- Holds a heavy vehicle wheel on its splined shaft and draws it home during fitting.
- The wheel's cast aluminium hub has a 65 mm bore ending at a flat shoulder, the datum. A spline bore opens in the shoulder: its teeth reach in to 50 mm diameter, its tooth spaces out to 60.5 mm.
- The shaft ends 1 mm below the shoulder and has a central M20 thread, 42 mm deep.
- The hub's mouth is 45 mm above the shoulder. Nothing may stand out of it.
- The wheel sits 0.03 mm tight on the shaft. The M20 screw pulls it on and is tightened to 300 Nm, about 75 kN.
- Wet and dusty floors; 120 needed a year.

The screw must pull on the hub and never on the shaft's end, and the 1 mm step already sees to that. What remains is a thick washer that spans the spline.

It is 64 mm across, so it drops into the 65 mm bore by hand, with a 22 mm hole for the screw. It rests on the tooth ends and the narrow ring outside them, roughly 600 mm². At 75 kN that is about 125 MPa on the aluminium, so I wouldn't tighten further.

Thickness matters more than it seems. The screw head presses near the hole and the hub holds near the rim, which dishes the plate. At 12 mm the edge of the hole yields a little, but the whole section needs only 75,000 × 15 / 2π / (21 × 36) = 237 MPa to carry the moment. At 10 mm it would need about 340, above the 305 MPa yield of normalised C45 in this bar size. I'd check the first ones for flatness after tightening.

Plate and screw head together stay below the hub's mouth. It is turned from a sawn slice and zinc plated.

The model, in OpenSCAD:

```openscad
// Retaining plate.

$fn = 180;

CLEAR_20 = 22;
HUB_BORE = 65;
RETAINER_T = 12;
CHAMFER = 1;

// Half section of a round piece, bored through and chamfered on both outer edges.
module outline(bore, diameter, height, chamfer) {
    polygon([
        [bore / 2, 0],
        [diameter / 2 - chamfer, 0],
        [diameter / 2, chamfer],
        [diameter / 2, height - chamfer],
        [diameter / 2 - chamfer, height],
        [bore / 2, height]
    ]);
}

rotate_extrude()
    outline(CLEAR_20, HUB_BORE - 1, RETAINER_T, CHAMFER);
```
